We need the curved wall of a blower scroll, 20,000 a year. It guides air at 600 Pa from a 160 mm wheel to the outlet, which carries the blower's 35 N. Its lip clears the wheel by 8 to 16 mm. From the wheel's axis, x runs away from the outlet, y up, z sideways from mid-width.
- Side plates: inner faces at z ±51. Their rims lap the wall outside, flat only within z ±49, along R106 about (11.5, 4.5) from 203° to 90°, R121 about (13.5, -10.5) to 0°, R134.5 about (0, -12.5) to -90°, then y -147 to x -105.
- Rim rivets, 2.4 mm: z ±45.5, at 188, 152, 96, 56, 13, -8, -45, -79° and x -37.
- Outlet tabs: outer faces at y -145.9 and -45.1; 3.2 mm rivets at z ±24, x -92 below, -98 above.
Room air, -25 to +50 °C.

The rims fix the spiral, which leaves the strip's width and the lip to choose. I use 1 mm galvanised DX51D, blanked and pierced flat. The lip is then bent and the three arcs rolled; they join tangentially, so there is no crease in the air's path.

The strip is 98 mm wide, because a wider one would ride up the rims' bends. Past 203° no rim covers its edges. There the lip and the outlet's roof widen to 102 mm and meet the side plates; at 98 mm they would leave a 2 mm slot on each side.

The lip folds back through 113° at 5 mm inside radius. Its bend is centred at (-90.6, -39), so it clears the wheel by √(90.62² + 39²) - 6 - 80 = 12.7 mm.

The roof is flat for 14 mm, and its rivets sit near the middle of that, clear of the bend. Rim rivets get 2.5 mm holes. The outlet's four get 3.4 mm, which leaves 0.2 mm for lining up with the tabs.

The model, in build123d:

```python
"""Wrap. Rolled strip. It lies inside both rims; its tongue is wider, and meets the plates' cheeks."""

from math import asin, cos, degrees, radians, sin
from build123d import *

AXIS_BACK, AXIS_HIGH = 108, 160.5
SHEET, THICK_SHEET = 1, 1.5
SCROLL_W = 104
FRONT, TOP, BACK, BOTTOM = -95.5, 111.5, 135.5, -148
SCROLL_R = (107, 122, 135.5)
SCROLL_C = ((FRONT + SCROLL_R[0], TOP - SCROLL_R[0]), (BACK - SCROLL_R[1], TOP - SCROLL_R[1]), (BACK - SCROLL_R[2], BOTTOM + SCROLL_R[2]))
RIM_R = 3
TONGUE_R = 5
SEAM_HOLE = 2.5
SEAM_IN = 6.5
DUCT_HOLE = 3.4
SEAM_ANGLES, SEAM_FLOOR_X = (188, 152, 96, 56, 13, -8, -45, -79), -37  # the same rivets on both rims
FLANGE_H = 130
TAB_R = 1.5
TOP_RIVET_BACK = 10
TAB_RIVET_BACK = 16
TAB_RIVET_PITCH = 48
DUCT_W = SCROLL_W - 2 * SHEET
DUCT_H = FLANGE_H - 2 * (AXIS_HIGH + BOTTOM + 2 * SHEET)
DUCT_END = THICK_SHEET + TAB_R - AXIS_BACK
DUCT_ROOF = BOTTOM + 2 * SHEET + DUCT_H
WRAP_W = SCROLL_W - 2 * RIM_R
TONGUE_ANGLE = 180 + degrees(asin((SCROLL_C[0][1] - DUCT_ROOF - SHEET - TONGUE_R) / (SCROLL_R[0] - SHEET + TONGUE_R)))


def polar(r, angle, centre=(0, 0)):
    return centre[0] + r * cos(radians(angle)), centre[1] + r * sin(radians(angle))


def on_scroll(angle, inset=0):
    """The point of the scroll whose outward normal has this angle."""
    k = 0 if angle > 90 else 1 if angle > 0 else 2
    return polar(SCROLL_R[k] - inset, angle, SCROLL_C[k])


SEAM = [(on_scroll(a), a) for a in SEAM_ANGLES] + [((SEAM_FLOOR_X, BOTTOM), -90)]


def spiral(inset, start, end_x):
    """Three widening arcs, clockwise from the angle start, then the outlet's floor as far as end_x."""
    with BuildLine(mode=Mode.PRIVATE) as path:
        arcs = [CenterArc(c, r - inset, a, b - a) for c, r, a, b in zip(SCROLL_C, SCROLL_R, (start, 90, 0), (90, 0, -90))]
        Line(arcs[0] @ 1, arcs[1] @ 0)
        Line(arcs[1] @ 1, arcs[2] @ 0)
        Line(arcs[2] @ 1, (end_x, BOTTOM + inset))
    return path.wire()


def seam_places(z):
    """On the outside of a rim, z pointing outward."""
    return [Plane((*at, z), x_dir=(0, 0, 1), z_dir=polar(1, a)).location for at, a in SEAM]


skins = [spiral(inset, TONGUE_ANGLE, DUCT_END) for inset in (SHEET, 2 * SHEET)]
centre = on_scroll(TONGUE_ANGLE, SHEET - TONGUE_R)
with BuildPart() as wrap:
    with BuildSketch():
        with BuildLine():
            add(skins)
            Line(on_scroll(TONGUE_ANGLE, SHEET), on_scroll(TONGUE_ANGLE, 2 * SHEET))
            Line((DUCT_END, BOTTOM + SHEET), (DUCT_END, BOTTOM + 2 * SHEET))
        make_face()
    extrude(amount=WRAP_W / 2, both=True)
    with BuildSketch():
        with BuildLine():
            inner, outer = (CenterArc(centre, r, -90, TONGUE_ANGLE - 90, mode=Mode.PRIVATE) for r in (TONGUE_R, TONGUE_R + SHEET))
            add([inner, outer])
            Line(inner @ 1, outer @ 1)
            Polyline(inner @ 0, (DUCT_END, DUCT_ROOF + SHEET), (DUCT_END, DUCT_ROOF), outer @ 0)
        make_face()
    extrude(amount=DUCT_W / 2, both=True)
    for side in (1, -1):
        with Locations(*seam_places(side * (SCROLL_W / 2 - SEAM_IN))):
            Hole(SEAM_HOLE / 2, 3 * SHEET)
        for back, y in ((TAB_RIVET_BACK, BOTTOM), (TOP_RIVET_BACK, DUCT_ROOF)):
            with Locations(Pos(back - AXIS_BACK, y, side * TAB_RIVET_PITCH / 2) * Rot(X=90)):
                Hole(DUCT_HOLE / 2, 3 * SHEET)

result = wrap.part
```
